This cover closes the gear chamber of a small servo, on a 41.5 × 20.8 mm base whose joint face is height zero and whose middle is x = 0. It holds a 6 × 10 × 2.5 bearing from 3.8 to 6.3 mm at x = 11 (525 N at stall), a 6 × 0.6 O-ring above that, and the ends, at 5.5, of two Ø2 gear pins at x = 0 and -9.3; it fits Ø2 dowels reaching 2.7 at (-18.7, 0) and (4.6, 8.4) and M2 screws at (±18.3, ±8), and stays below an arm at 7.8. Inside turn a Ø17.1 gear at x = 11, up to 1.55, and gears reaching 3.6 on the pins, the widest Ø14.7 at x = 0; a Ø2 pin on the output gear, 5.8 mm off its axis and reaching 3.55, must stop at ±90° from +x against 1.78 N m, in dust, at 60 °C. The top needs room for a label of 14 × 12 × 0.2 mm, and 1,500 covers are needed a year.

The bearing and both pins must agree in position with the case below, so I mill this from 6061-T6: the outside first, then the chamber, bearing seat and pin holes in one clamping. A casting would need the same bores cut anyway. It is anodised black with the bearing seat and pin holes plugged: a film of 10 µm would narrow them by about 0.01 mm, which is all the play the pins have.

The seat is Ø9.99, a light press on the bearing. Above it a Ø6.95 gland squeezes the O-ring by about 20%. The pin holes are Ø2.01 and blind, with 0.5 mm of metal left under the label's recess, so grease stays in. A boss round each hole limits the gears' end play; the one at x = -9.3 is only Ø3.6, which clears the Ø14.7 wheel by 0.16 mm.

The stop is a curved groove 2.6 mm wide, whose round ends meet the pin at ±90°. The chamber leaves 1.5 mm of wall at the sides but only 0.75 mm at the output end, beside the large gear.

CAD program (build123d, mm):

```python
"""Top case. Heights are from the servo's underside: the joint face, the brief's zero, is at z = SEAM_Z = 19.4."""

import math
from collections import namedtuple
from build123d import *

BODY_L, BODY_W, BODY_H = 41.5, 20.8, 26.9
CORNER = 2
SEAM_Z = 19.4
LEDGE_Z = 21.8
CROWN_Z = 25.7
PAD_Z = 26.2
LEAD_IN = 0.3
SCREW_X = 18.3
SCREW_Y = 8
SCREW_CLEAR = 2.2
NOTCH_R = 2.5
SCREWS = [(sx * SCREW_X, sy * SCREW_Y) for sx, sy in ((1, 1), (-1, 1), (-1, -1), (1, -1))]
TOP_L, NOSE_Y, NOSE_CHAMFER, TAIL_CHAMFER, SIDE_CHAMFER = 41, 3.1, 1.8, 1.1, 0.7
PAD_HALF = [(-16, 2.4), (-11.4, 7), (4.5, 7.7), (14.8, 7), (17.8, 2)]
BOSS_D, BOSS_CHAMFER, BOSS_NOTCHES, BOSS_NOTCH_D = 13.4, 0.6, 7, 0.8
FLUTE_Y, FLUTE_D, FLUTE_DEPTH, FLUTE_END_X = 1.4, 1, 0.3, 3.8
LABEL_T, LABEL_R, LABEL_PLAY = 0.2, 1, 0.15
LABEL_HALF = [(-12.1, 3), (-10.7, 5.6), (0.6, 6), (1.8, 4.7), (1.1, 2.8)]
BACKLASH, FIRST_BACKLASH = 0.01, 0.04  # off each gear's teeth; neither changes this part
Gear = namedtuple("Gear", "teeth module shift backlash", defaults=[BACKLASH])
MOTOR_PINION, FIRST_WHEEL = Gear(11, 0.3, 0.4), Gear(49, 0.3, -0.4, FIRST_BACKLASH)
FIRST_PINION, SECOND_WHEEL = Gear(14, 0.3, 0.3), Gear(48, 0.3, -0.3)
THIRD_PINION, OUTPUT_GEAR = Gear(11, 0.5, 0.4), Gear(33, 0.5, -0.4)
PIN_D = 2
PIN_PLAY = 0.03
PIN_EDGE = 0.15
END_PLAY = 0.05
PIN_GUIDE_PLAY = 0.01
BEARING_PRESS = 0.01
PIN_GUIDE_D = PIN_D + PIN_GUIDE_PLAY
OUTPUT_X = 11
MIDDLE_X = OUTPUT_X - THIRD_PINION.module * (THIRD_PINION.teeth + OUTPUT_GEAR.teeth) / 2
SECOND_X = MIDDLE_X - FIRST_PINION.module * (FIRST_PINION.teeth + SECOND_WHEEL.teeth) / 2
MOTOR_X = MIDDLE_X - MOTOR_PINION.module * (MOTOR_PINION.teeth + FIRST_WHEEL.teeth) / 2
THRUST_Z = 15.2
WHEEL_GAP = 0.35  # between gears that pass over each other
FIRST_WHEEL_B, SECOND_WHEEL_B, THIRD_WHEEL_B, OUTPUT_GEAR_B = 1, 1, 1.7, 3
FIRST_Z = THRUST_Z + END_PLAY
SECOND_Z = FIRST_Z + FIRST_WHEEL_B + WHEEL_GAP
THIRD_Z = OUTPUT_GEAR_Z = SECOND_Z + SECOND_WHEEL_B + WHEEL_GAP
GEARS_TOP = OUTPUT_GEAR_Z + OUTPUT_GEAR_B + WHEEL_GAP + THIRD_WHEEL_B
PIN_HOLE_Z = 25.5
THRUST_D, REAM_SHORT, REAM_STOCK = 4.4, 0.5, 0.2
SECOND_THRUST_D = 3.6  # inside the second pinion's root circle, and clear of the third wheel's teeth
TOP_BOSSES = [(SECOND_X, SECOND_THRUST_D), (MIDDLE_X, THRUST_D)]
CHAMBER_R, CHAMBER_FROM_X, CHAMBER_TO_X, OUTPUT_ROOM_R, OUTPUT_ROOM_Z = 8.9, -8, -2, 8.75, 21.3
FIRST_ROOM_R = 7.9
UPPER_ROOM_R, UPPER_ROOM_Z, ROOF_Z, ROOF_END_X = 7.6, 23.2, 24.6, -2.6
DOWELS = [(-18.7, 0), (4.6, 8.4)]
DOWEL_HOLE = 3.9
BEARING_OD = 10
BEARING_B = 2.5
OUTER_RING_ID = 8.8
BEARING_SEAT_D = BEARING_OD - BEARING_PRESS
UPPER_BEARING_Z = UPPER_ROOM_Z
SEAL_GROOVE_D = 6.95
SEAL_GROOVE_TOP = 26.6
SEAL_LEAD_IN = 0.25
RING_RELIEF = 0.1
SHAFT_HOLE = 6.2
STOP_R = 5.8
STOP_GROOVE_W = 2.6
TRAVEL = 90
UP = (Align.CENTER, Align.CENTER, Align.MIN)


def mirrored(half):
    """The corners of an outline that is symmetric about x, anticlockwise, from those of its +y half."""
    return [(x, -y) for x, y in half] + half[::-1]


def level(z):
    return Plane.XY.offset(z)


def body_outline(length=BODY_L):
    x, y = BODY_L / 2 - CORNER, BODY_W / 2
    cut = length / 2 - x
    with BuildSketch(mode=Mode.PRIVATE) as outline:
        Polygon(*mirrored([(-length / 2, y - cut), (-x, y), (x, y), (length / 2, y - cut)]), align=None)
    return outline.sketch


def screw_corners(radius, screws=SCREWS):
    """The corners of the case from this radius round each screw outward."""
    size = 10
    with BuildSketch(mode=Mode.PRIVATE) as corners:
        with Locations(*[(x + math.copysign(size / 2 - radius, x), y + math.copysign(size / 2 - radius, y)) for x, y in screws]):
            RectangleRounded(size, size, radius)
    return corners.sketch


def oval(from_x, to_x, radius):
    with BuildSketch(mode=Mode.PRIVATE) as outline:
        with Locations(((from_x + to_x) / 2, 0)):
            SlotCenterToCenter(to_x - from_x, 2 * radius)
    return outline.sketch


def gear_room():
    with BuildSketch(mode=Mode.PRIVATE) as room:
        add(oval(CHAMBER_FROM_X, CHAMBER_TO_X, CHAMBER_R))
        with Locations((MIDDLE_X, 0)):
            Circle(FIRST_ROOM_R)
        with Locations((OUTPUT_X, 0)):
            Circle(OUTPUT_ROOM_R)
    return room.sketch


def crown_outline():
    shoulder = -TOP_L / 2 + BODY_W / 2 - NOSE_Y
    with BuildSketch(mode=Mode.PRIVATE) as crown:
        Polygon(*mirrored([(-TOP_L / 2, NOSE_Y), (shoulder, BODY_W / 2), (TOP_L / 2, BODY_W / 2)]), align=None)
        add(screw_corners(NOTCH_R, [p for p in SCREWS if p[0] > 0]), mode=Mode.SUBTRACT)
    return crown.sketch


def crown_top():
    """The corners of the crown's top face, inside its 45 degree chamfers; the side ones taper toward the output."""
    nose_y, side_y = NOSE_Y - NOSE_CHAMFER * math.tan(math.pi / 8), BODY_W / 2 - NOSE_CHAMFER
    nose_x = -TOP_L / 2 + NOSE_CHAMFER
    return mirrored([(nose_x, nose_y), (nose_x + side_y - nose_y, side_y), (TOP_L / 2 - TAIL_CHAMFER, BODY_W / 2 - SIDE_CHAMFER)])


def pad_outline():
    with BuildSketch(mode=Mode.PRIVATE) as pad:
        Polygon(*mirrored(PAD_HALF), align=None)
    return pad.sketch


def label_outline(more=0):
    with BuildSketch(mode=Mode.PRIVATE) as label:
        Polygon(*mirrored(LABEL_HALF), align=None)
        fillet(label.vertices(), LABEL_R)
        if more:
            offset(amount=more)
    return label.sketch


def stop_sweep():
    """The angle to the middle of the stop groove's round end, which the pin meets at the end of its travel."""
    return TRAVEL - math.degrees((STOP_GROOVE_W - PIN_D) / 2 / STOP_R)


def lead_in(x, y, z, d, way=1, size=LEAD_IN):
    """The cone that chamfers the mouth of a hole; way is 1 where the mouth looks up."""
    return Solid.make_cone(d / 2 + size, d / 2 - 0.1, size + 0.1, Plane((x, y, z), z_dir=(0, 0, -way)))


def shaft_bores():
    """The top case's bores round the output, each with the level at which it ends."""
    seat_top = UPPER_BEARING_Z + BEARING_B
    return [(BEARING_OD + 2 * LEAD_IN + 0.1, UPPER_ROOM_Z), (BEARING_SEAT_D, seat_top), (OUTER_RING_ID, seat_top + RING_RELIEF), (SEAL_GROOVE_D, SEAL_GROOVE_TOP), (SHAFT_HOLE, BODY_H)]


def stop_groove():
    with BuildSketch(mode=Mode.PRIVATE) as groove:
        SlotArc(Edge.make_circle(STOP_R, Plane((OUTPUT_X, 0, 0)), -stop_sweep(), stop_sweep()), STOP_GROOVE_W)
    return groove.sketch


def flutes():
    """Start x, end x and y of the pad's flutes."""
    return [(start, end, y) for y in (-FLUTE_Y, FLUTE_Y) for start, end in ((PAD_HALF[0][0] - 1, LABEL_HALF[0][0] - LABEL_PLAY), (LABEL_HALF[-1][0] + LABEL_PLAY, FLUTE_END_X))]


with BuildPart() as case:
    extrude(level(SEAM_Z) * body_outline(TOP_L), LEDGE_Z - SEAM_Z)
    extrude(level(LEDGE_Z) * crown_outline(), CROWN_Z - LEDGE_Z)
    top = crown_top()
    for a, b in zip(top, top[1:] + top[:1]):  # chamfers
        along = (Vector(b) - Vector(a)).normalized()
        with BuildSketch(Plane((*a, CROWN_Z), x_dir=(along.Y, -along.X, 0), z_dir=-along)):
            Polygon((0, 0), (3, -3), (3, 0), align=None)
        extrude(amount=BODY_L, both=True, mode=Mode.SUBTRACT)
    # raised pad with the label's recess and four flutes
    extrude(level(CROWN_Z) * pad_outline(), PAD_Z - CROWN_Z)
    extrude(level(PAD_Z) * label_outline(LABEL_PLAY), -LABEL_T, mode=Mode.SUBTRACT)
    for start, end, y in flutes():
        middle = ((start + end) / 2, y, PAD_Z - FLUTE_DEPTH + FLUTE_D / 2)
        with BuildSketch(Plane(middle)):
            SlotCenterToCenter(end - start, FLUTE_D)
            split(bisect_by=Plane.XZ)
        revolve(axis=Axis(middle, (1, 0, 0)), mode=Mode.SUBTRACT)
    # shaft boss
    with Locations((OUTPUT_X, 0, CROWN_Z)):
        Cylinder(BOSS_D / 2, BODY_H - CROWN_Z, align=UP)
    chamfer(case.edges().group_by(Axis.Z)[-1], BOSS_CHAMFER)
    with Locations((OUTPUT_X, 0, PAD_Z + LABEL_T)):
        with PolarLocations(BOSS_D / 2 - BOSS_CHAMFER / 2, BOSS_NOTCHES):
            Cylinder(BOSS_NOTCH_D / 2, 1, align=UP, mode=Mode.SUBTRACT)
    # gear chamber in three levels, with a thrust boss round each pin
    extrude(level(SEAM_Z) * gear_room(), OUTPUT_ROOM_Z - SEAM_Z, mode=Mode.SUBTRACT)
    extrude(level(SEAM_Z) * oval(MOTOR_X, MIDDLE_X, UPPER_ROOM_R), UPPER_ROOM_Z - SEAM_Z, mode=Mode.SUBTRACT)
    extrude(level(SEAM_Z) * oval(MOTOR_X, ROOF_END_X, UPPER_ROOM_R), ROOF_Z - SEAM_Z, mode=Mode.SUBTRACT)
    boss_z = GEARS_TOP + END_PLAY
    for x, d in TOP_BOSSES:
        with Locations((x, 0, boss_z)):
            Cylinder(d / 2, ROOF_Z - boss_z, align=UP)
            Cylinder(PIN_GUIDE_D / 2, PIN_HOLE_Z - REAM_SHORT - boss_z, align=UP, mode=Mode.SUBTRACT)
            Cylinder((PIN_D - REAM_STOCK) / 2, PIN_HOLE_Z - boss_z, align=UP, mode=Mode.SUBTRACT)
    # groove for the stop pin
    extrude(level(OUTPUT_ROOM_Z) * stop_groove(), UPPER_ROOM_Z - OUTPUT_ROOM_Z, mode=Mode.SUBTRACT)
    # bearing seat, relief for its inner ring, O-ring groove and shaft hole
    with Locations((OUTPUT_X, 0, SEAM_Z)):
        for d, z in shaft_bores():
            Cylinder(d / 2, z - SEAM_Z, align=UP, mode=Mode.SUBTRACT)
    with Locations(*[(x, y, SEAM_Z) for x, y in SCREWS]):
        Cylinder(SCREW_CLEAR / 2, LEDGE_Z - SEAM_Z, align=UP, mode=Mode.SUBTRACT)
    with Locations(*[(x, y, SEAM_Z) for x, y in DOWELS]):
        Cylinder((PIN_D + PIN_PLAY) / 2, DOWEL_HOLE - REAM_SHORT, align=UP, mode=Mode.SUBTRACT)
        Cylinder((PIN_D - REAM_STOCK) / 2, DOWEL_HOLE, align=UP, mode=Mode.SUBTRACT)
    add([lead_in(OUTPUT_X, 0, UPPER_ROOM_Z, BEARING_OD, -1), *(lead_in(x, 0, boss_z, PIN_GUIDE_D, -1, PIN_EDGE) for x in (SECOND_X, MIDDLE_X)),
         lead_in(OUTPUT_X, 0, UPPER_BEARING_Z + BEARING_B + RING_RELIEF, SEAL_GROOVE_D, -1, SEAL_LEAD_IN),
         *(lead_in(x, y, SEAM_Z, PIN_D, -1) for x, y in DOWELS)], mode=Mode.SUBTRACT)

result = case.part
```
